A small spool valve steers the oil that shifts a much larger one. Design its spool. Positions run both ways from the middle of the bore.

- Bore: 10 mm, 43 mm long, with 0.01 mm play on the diameter
- Ring chambers in the bore, each 4 mm wide: supply at 0, outlets at ±7.5 mm, drains at ±15 mm; 3 mm drillings serve them
- At rest: supply shut, both outlets open to drain
- Moved 3 mm: supply joined to the outlet on that side, the other outlet still draining
- Centring: at each end of the bore a spring of 7.9 mm inside diameter presses a washer with a 7 mm hole on a shoulder, with 7 N at rest
- Push pins of 3.5 mm wait at ±29.6 mm
- Supply up to 250 bar; mineral oil filtered to 25 µm
- 1,500 a year

The resting position sets the lands. Each inner land runs from 4.5 to 8.75 mm, so it laps the wall beside the supply by 1 mm and leaves its outlet open to drain by 0.75 mm. A 3 mm move opens the supply by 2 mm. The outer lands start at 17 mm, so after that move the working drain ring is still 1 mm open.

The outer shoulders are 43 mm apart, like the bore's, so both washers touch them and centre the spool. Stubs of 6 mm pass through washers and springs and end 0.1 mm short of the pins. The 6.5 mm necks leave 45 mm² for oil, against 7 mm² in a drilling.

Three grooves in each inner land, 0.5 mm wide and 0.3 mm deep, even out the pressure that would press it against the bore.

I turn it from 16MnCr5, case harden it and grind the lands. The hard skin keeps the metering edges square in oil that carries fine dirt. A 0.8 mm lead-in helps each end into the bore.

CAD program (OpenSCAD, mm):

```openscad
// Pilot spool.

$fn = 96;

ENTRY = [0.8, 0.25];
SQUARE = [0, 0];
P_NECK_R = 0.5;
STUB_R = 0.5;
P_BORE = 10;
P_BORE_L = 43;
P_PITCH = 7.5;
P_RING_W = 4;
P_LAP = 1;
P_OPEN = 0.75;
P_PLAY = 0.01;
P_NECK_D = 6.5;
P_STUB_D = 6;
P_SPOOL_L = 59;
P_LANDS = [
    [P_PITCH - P_RING_W / 2 - P_LAP, P_PITCH + P_RING_W / 2 - P_OPEN, SQUARE, SQUARE],
    [2 * P_PITCH + P_RING_W / 2, P_BORE_L / 2, SQUARE, ENTRY]
];
P_GROOVES = concat([for (k = [-1, 0, 1]) P_PITCH - (P_LAP + P_OPEN) / 2 + k * 1.2], [19]);
P_BALANCE = [0.5, 0.3];

STUB_CHAMFER = 0.5;
over = 1;  // profiles run past the axis and the mid-plane by this much

d = P_BORE - P_PLAY;
last_land = P_LANDS[len(P_LANDS) - 1];

// The (radius, z) profile of a land.
module land(d, start, end, first, last) {
    polygon([
        [-over, start],
        [d / 2 - first[1], start],
        [d / 2, start + first[0]],
        [d / 2, end - last[0]],
        [d / 2 - last[1], end],
        [-over, end]
    ]);
}

// Rounds the inner corners of a profile.
module fillet(r) {
    offset(r = -r) offset(delta = r) children();
}

module stub() {
    r = P_STUB_D / 2;
    top = P_SPOOL_L / 2;
    polygon([
        [-over, last_land[0]],
        [r, last_land[0]],
        [r, top - STUB_CHAMFER],
        [r - STUB_CHAMFER, top],
        [-over, top]
    ]);
}

module half_profile() {
    difference() {
        union() {
            fillet(P_NECK_R) {
                translate([-over, -over])
                    square([P_NECK_D / 2 + over, last_land[0] + 2 * over]);
                for (l = P_LANDS)
                    land(d, l[0], l[1], l[2], l[3]);
            }
            fillet(STUB_R) {
                stub();
                land(d, last_land[0], last_land[1], last_land[2], last_land[3]);
            }
        }
        for (z = P_GROOVES)
            translate([d / 2 - P_BALANCE[1], z - P_BALANCE[0] / 2])
                square([d / 2, P_BALANCE[0]]);
    }
}

rotate_extrude()
    intersection() {
        union() {
            half_profile();
            mirror([0, 1]) half_profile();
        }
        translate([0, -P_SPOOL_L])
            square([d, 2 * P_SPOOL_L]);
    }
```
